The round push key in the middle of a toy's handset starts the digging motion, and a child will press it far harder than its contact can bear; 200,000 are needed a year. Heights count from the circuit board's top and positions from the key's axis: the shell's 18.8 mm hole runs from 6.5 to 8 mm, a rubber dome 4 mm high stands on the axis, its contact closes when the dome is 3.2 mm high, and it must not be pressed below 2.8 mm. The rubber mat has 2.4 mm holes down to the board at (±5.6, 1), and shell posts 4.7 mm in diameter stand at (±12.6, 7.4).

The board, not the contact, has to stop a hard push. Two 1.8 mm legs stand over the mat's holes and end 1 mm above the board. The stem rests on the dome at 3.8 mm, pressing it in by 0.2 mm to take up rattle. The contact closes after 0.6 mm, and the legs land after 1 mm, with the dome at 2.8 mm.

A round key could turn until its legs stood on the mat. Two forks, 5.5 mm wide inside, therefore straddle the shell's posts and limit turning to less than 2°. The hole guides the key, with 0.2 mm of play all round its 18.4 mm button.

A 20.4 mm flange keeps the key in the shell. Its top stands 1.8 mm proud, so it is still 0.8 mm proud when pressed. ABS is moulded with the parting at the flange, and the button is hollow with walls of about 1.3 mm to avoid sink marks. A solid stem and solid legs would defeat this: they would be 3.2 and 1.9 mm thick where they meet the 1.4 mm top, and would leave sink marks in the button's face. They are therefore crosses within the same diameters, with ribs 0.8 mm thick at the root. Each leg keeps 1.9 mm² at its tip, so a push of 100 N shared by the two stays under 30 MPa, and ABS bears about 40.

The part in OpenSCAD (millimetres):

```openscad
// Dig key. Z is the key's axis, and the circuit board's top lies at z = 1.5.

$fn = 96;

WALL = 1.5;
DRAFT = 1;
LEAST_DRAFT = 0.5;
POST = 4.7;
POD_FACE = 9.5;
DIG_KEY_D = 18.4;
KEY_TOP = 11.3;
KEY_TRAVEL = 1;
KEY_RIB = 0.65;  // at the tips of the stem and legs; the draft makes it 0.8 at their roots, thin enough not to sink the key's face
SENDER_Z = [0.3, 1.5];
SENDER_SCREWS = [[-12.6, 7.4], [12.6, 7.4]];
DOME_TOP = 5.3;

KEY_FILLET = 0.8;
flange = POD_FACE - WALL;
flange_bottom = flange - 1.1;
eps = 0.01;

// Two crossed ribs within a circle, widening toward z1 by the draft.
module cross(d, arm, z0, z1, draft) {
    h = z1 - z0;
    grow = h * tan(draft);
    translate([0, 0, z0])
        intersection() {
            cylinder(h = h, r1 = d / 2, r2 = d / 2 + grow);
            for (angle = [0, 90])
                rotate(angle)
                    linear_extrude(h, scale = [1, (arm + 2 * grow) / arm])
                        square([2 * d, arm], center = true);
        }
}

// It straddles a post of the sender board, so that the round key's legs stay over their holes in the mat.
module key_fork(post) {
    reach = norm(post);
    gap = POST + 0.8;  // the hole in the shell, not the fork, guides the key
    start = DIG_KEY_D / 2 - 1;
    width = gap + 2 * WALL;
    rotate(atan2(post[1], post[0]))
        difference() {
            offset(r = 0.5) offset(delta = -0.5)
                translate([start, -width / 2])
                    square([reach + 1 - start, width]);
            hull()
                for (x = [reach, reach + 2])
                    translate([x, 0]) circle(d = gap);
        }
}

// The drafted button, with its top edge rounded.
module button() {
    r = DIG_KEY_D / 2;
    arc_z = KEY_TOP - KEY_FILLET;
    arc_x = r - (arc_z - flange) * tan(DRAFT) - KEY_FILLET / cos(DRAFT);
    steps = 24;
    rotate_extrude()
        polygon([
            [0, flange - eps],
            [r, flange - eps],
            [r, flange],
            for (k = [0 : steps])
                let (a = DRAFT + (90 - DRAFT) * k / steps)
                [arc_x + KEY_FILLET * cos(a), arc_z + KEY_FILLET * sin(a)],
            [0, KEY_TOP]
        ]);
}

module hollow() {
    r = DIG_KEY_D / 2 - 1.3;
    h = KEY_TOP - 1.4 - flange_bottom;
    translate([0, 0, flange_bottom - eps])
        cylinder(h = h + eps, r1 = r + eps * tan(DRAFT), r2 = r - h * tan(DRAFT));
}

difference() {
    union() {
        button();
        translate([0, 0, flange_bottom])
            linear_extrude(flange - flange_bottom) {
                circle(d = DIG_KEY_D + 2);
                for (post = SENDER_SCREWS) key_fork(post);
            }
    }
    hollow();
}

// The stem
cross(3, KEY_RIB, DOME_TOP, KEY_TOP - 1.2, DRAFT);

// The legs land on the board at the end of the overtravel.
for (way = [1, -1])
    translate([way * 5.6, 1, 0])
        cross(1.8, KEY_RIB, SENDER_Z[1] + KEY_TRAVEL, KEY_TOP - 1.2, LEAST_DRAFT);
```
